Coil-over dampers carry the wheels of a tracked robot. This part supports one end of the coil and lets a fitter set its preload. Datum: the face against which the coil presses; "above" means towards the coil.

- The damper's body has an M28 x 1.5 thread, from 9 mm below the datum to 14 mm above it.
- Coils: 32 mm bore, wire of 6.5 or 7 mm, ground ends. The coil must stay centred.
- Load: 2.6 kN with the stiffest coil on the bump stop.
- A tyre passes very close to the coil, so nothing may reach beyond the smaller coil's 45 mm outside diameter.
- The setting must survive vibration, and be changed with a hand tool in mud.
- 960 a year, eight to a robot.

The preload has to be adjustable, so the seat is a threaded ring that moves along the damper's body. With 11 mm of M28 x 1.5 thread, 2.6 kN shears it at only about 5 MPa, so 6061-T6 is enough; it is turned from bar and anodised.

The flange is 44 mm across and 8 mm thick. It supports the wire's middle line, at 38.5 or 39 mm, and stays inside the coil's outside diameter, so it takes nothing from the tyre's clearance. A 3 mm high spigot of 31.6 mm centres the 32 mm coil.

Four 4 mm holes round the rim take a hook spanner, so one is always within reach. Between two of them an M3 thread runs through to the bore for a locking screw that holds the setting. Tightened straight against the damper's thread, the screw would bruise its crests, and the seat would bind on them at the next change. So a brass plug, 2.4 mm across and 2 mm long, goes in ahead of it; in the 8 mm wall a screw of up to 6 mm then stays within the rim. The plug passes the M3 thread's 2.46 mm core, and is dropped in once the seat is on the damper, so that it can't fall through into the bore.

The part in FreeCAD (millimetres):

```python
"""Spring seat. Screws on the damper's body and sets the preload: M28 x 1.5, with holes for a hook spanner and a thread for its locking screw."""

import math
import FreeCAD as App
import Part
from FreeCAD import Vector


def sin(degrees):
    return math.sin(math.radians(degrees))


def cos(degrees):
    return math.cos(math.radians(degrees))


LEAD_IN = 0.5
SPRING_BORE = 32
SEAT_D = 44


def radial_hole(d, degrees, z, r, depth):
    """Hole towards the axis, to a depth below radius r."""
    out = Vector(cos(degrees), sin(degrees), 0)
    return Part.makeCylinder(d / 2, depth, out * r + Vector(0, 0, z), -out)


SEAT_T, SEAT_SPIGOT, SEAT_THREAD, SEAT_LOCK = 8, 3, 28, 45

bore_r = SEAT_THREAD / 2
seat_r = SEAT_D / 2
spigot_r = (SPRING_BORE - 0.4) / 2

# Half section; each square corner that leads into a fit is chamfered
points = [
    (bore_r, -SEAT_T + LEAD_IN),
    (bore_r + LEAD_IN, -SEAT_T),
    (seat_r - LEAD_IN, -SEAT_T),
    (seat_r, -SEAT_T + LEAD_IN),
    (seat_r, -LEAD_IN),
    (seat_r - LEAD_IN, 0),
    (spigot_r, 0),
    (spigot_r, SEAT_SPIGOT - LEAD_IN),
    (spigot_r - LEAD_IN, SEAT_SPIGOT),
    (bore_r + LEAD_IN, SEAT_SPIGOT),
    (bore_r, SEAT_SPIGOT - LEAD_IN),
]
section = Part.Face(Part.makePolygon([Vector(r, 0, z) for r, z in points + points[:1]]))
seat = section.revolve(Vector(0, 0, 0), Vector(0, 0, 1), 360)

for angle in (0, 90, 180, 270):
    seat = seat.cut(radial_hole(4, angle, -SEAT_T / 2, SEAT_D / 2, 9))
seat = seat.cut(radial_hole(3, SEAT_LOCK, -SEAT_T / 2, SEAT_D / 2, 9))  # M3; a loose brass plug, 2.4 x 2, goes in ahead of the screw

result = seat
Part.show(result)
```
